- A breaker may not leave its cell with a charged spring. This fixed post pushes two latch legs as the breaker is racked out, so that the spring discharges.
- It stands on a flat steel tray, 3 mm thick, with rows of air slots up to 204 mm behind the door's face. The tray stays still while the breaker moves 64 mm forward. The Test position is at 50 mm; the legs must not be touched before it.
- At full travel both legs must be pushed back by 12 mm.
- With the breaker connected, the legs' front faces are 215 mm behind the door's face. Their lower ends are 118 mm above the tray.
- Sideways from the breaker's middle, the legs occupy -2 to 4 and 20.5 to 25.5 mm.
- Breaker plates pass overhead, 155 mm above the tray.
- The breaker can also be lowered on to the tray from above, at full travel.
- Force: up to 135 N from both legs together.
- Indoors; 240 needed yearly.

Position matters most here. The post's rear face is 163 mm behind the door's face: 215 - 64 + 12. The legs meet it after 52 mm of travel, 2 mm past Test, and are pushed back 12 mm by the end, less what the post and the tray give.

It is one strip of S235, 4 mm thick, laser-cut and folded, with a gusset welded in behind, then welded to the tray and powder-coated with it. Its foot runs back to 231 mm behind the door's face, 27 mm past the tray's air slots, so that its rear end is welded on plain sheet. It is 52 mm wide and covers both legs, so one post works both latches.

The upright reaches 132 mm above the tray, 14 mm past the legs' ends. Above that the strip leans forward by 14 mm over 17 mm of height. A breaker lowered from above lands its legs on this slope, which guides them behind the post. The tip stays about 5 mm below the passing plates.

The legs push with 135 N some 0.12 m above the foot: 16 N m. The strip alone would stand that, with 117 MPa in 52 × 4 mm, but it would bend forward by 1.3 mm at the legs, which leaves 10.7 mm of the 12.

So a gusset of the same 4 mm sheet is welded into the corner behind the upright, midway between the legs. It runs 60 mm along the foot and up to 100 mm above the tray, 18 mm under the legs' ends. Its inner corner is cut off to clear the bend. The 24 mm of bare strip between its top and the push see 23 MPa and bend by 0.01 mm; the whole post gives less than 0.1 mm. Sheet of 3 mm would be strong enough too, at 42 MPa, but the slope above has no gusset, and a breaker on the hoist can knock it: the strip stays at 4 mm.

The tray's own give under this load is still to be measured. It too comes off the 12 mm, so the post must be welded on that much further back: 2 mm at most, where the legs meet it right at Test. A tray that gives more must be stiffened. Until the give is known, the model below lacks this shift to the rear, which moves the whole post and leaves its shape as it is.

The part in build123d (millimetres):

```python
"""Discharge striker. x = 0 is the breaker's middle; y runs to the rear from the door's face, and z up. The tray's top is at z = -308."""

from build123d import *

DISCHARGE_LEG_Y = (215, 229)
RACK_TRAVEL = 64
MAIN_RAIL_Z = -315
TRAY_T = 3
STRIKER_X, STRIKER_T, STRIKER_PUSH, STRIKER_Z, STRIKER_LEAD = (-22, 30), 4, 12, -176, (14, 17)  # lead: forward, up
STRIKER_Y = DISCHARGE_LEG_Y[0] - RACK_TRAVEL + STRIKER_PUSH - STRIKER_T / 2
GUSSET_X, GUSSET_L, GUSSET_H, GUSSET_CUT = (10, 14), 60, 96, 8  # midway between the legs; its height is counted from the foot
WAYS = {"x": (1, 0, 0), "y": (0, 1, 0), "z": (0, 0, 1)}


def across(axis, at):
    return {"x": Plane.YZ.offset(at), "y": Plane.XZ.offset(-at), "z": Plane.XY.offset(at)}[axis]


def push(sketch, axis, amount, mode):
    extrude(sketch, amount, dir=WAYS[axis], mode=mode)


def prism(axis, a, b, corners, mode=Mode.ADD):
    """An extruded outline; a third number rounds that corner."""
    points = [c[:2] for c in corners]
    if sum(p[0] * q[1] - p[1] * q[0] for p, q in zip(points, points[1:] + points[:1])) < 0:
        points.reverse()
    with BuildSketch(across(axis, a)) as outline:
        Polygon(*points, align=None)
        for u, v, radius in (c for c in corners if len(c) == 3):
            fillet(outline.vertices().sort_by_distance((u, v, 0))[0], radius)
    push(outline.sketch, axis, b - a, mode)


def bend_radius(t):
    return t if t < 6 else 1.25 * t if t < 12 else 1.6 * t


def folded(axis, a, b, t, path, radius=None):
    """Sheet of thickness t, bent along the middle line path."""
    points, left, right = [Vector(*p) for p in path], [], []
    ways = [(q - p).normalized() for p, q in zip(points, points[1:])]
    for point, before, after in zip(points, ways[:1] + ways, ways + ways[-1:]):
        shift = Vector(-(before + after).Y, (before + after).X) * (t / 2 / (1 + before.dot(after)))
        turn, inner = before.cross(after).Z, radius or bend_radius(t)
        radii = ((), ()) if abs(turn) < 1e-6 else ((inner,), (inner + t,)) if turn > 0 else ((inner + t,), (inner,))
        left.append(((point + shift).X, (point + shift).Y, *radii[0]))
        right.append(((point - shift).X, (point - shift).Y, *radii[1]))
    prism(axis, a, b, left + right[::-1])


def striker(foot):
    """Between Test and full travel it meets the legs of both latches: the closing spring fires, trip-free, before the breaker can leave its cell"""
    run, rise = STRIKER_LEAD
    folded("x", *STRIKER_X, STRIKER_T, [foot, (STRIKER_Y, foot[1]), (STRIKER_Y, STRIKER_Z), (STRIKER_Y - run, STRIKER_Z + rise)])


with BuildPart() as post:
    striker((STRIKER_Y + 70, MAIN_RAIL_Z + 4 + TRAY_T + STRIKER_T / 2))
    y, z = STRIKER_Y + STRIKER_T / 2, MAIN_RAIL_Z + 4 + TRAY_T + STRIKER_T  # the corner behind the upright
    prism("x", *GUSSET_X, [(y, z + GUSSET_CUT), (y, z + GUSSET_H), (y + GUSSET_CUT, z + GUSSET_H),
                           (y + GUSSET_L, z + GUSSET_CUT), (y + GUSSET_L, z), (y + GUSSET_CUT, z)])  # the gusset, which clears the bend

result = post.part
```
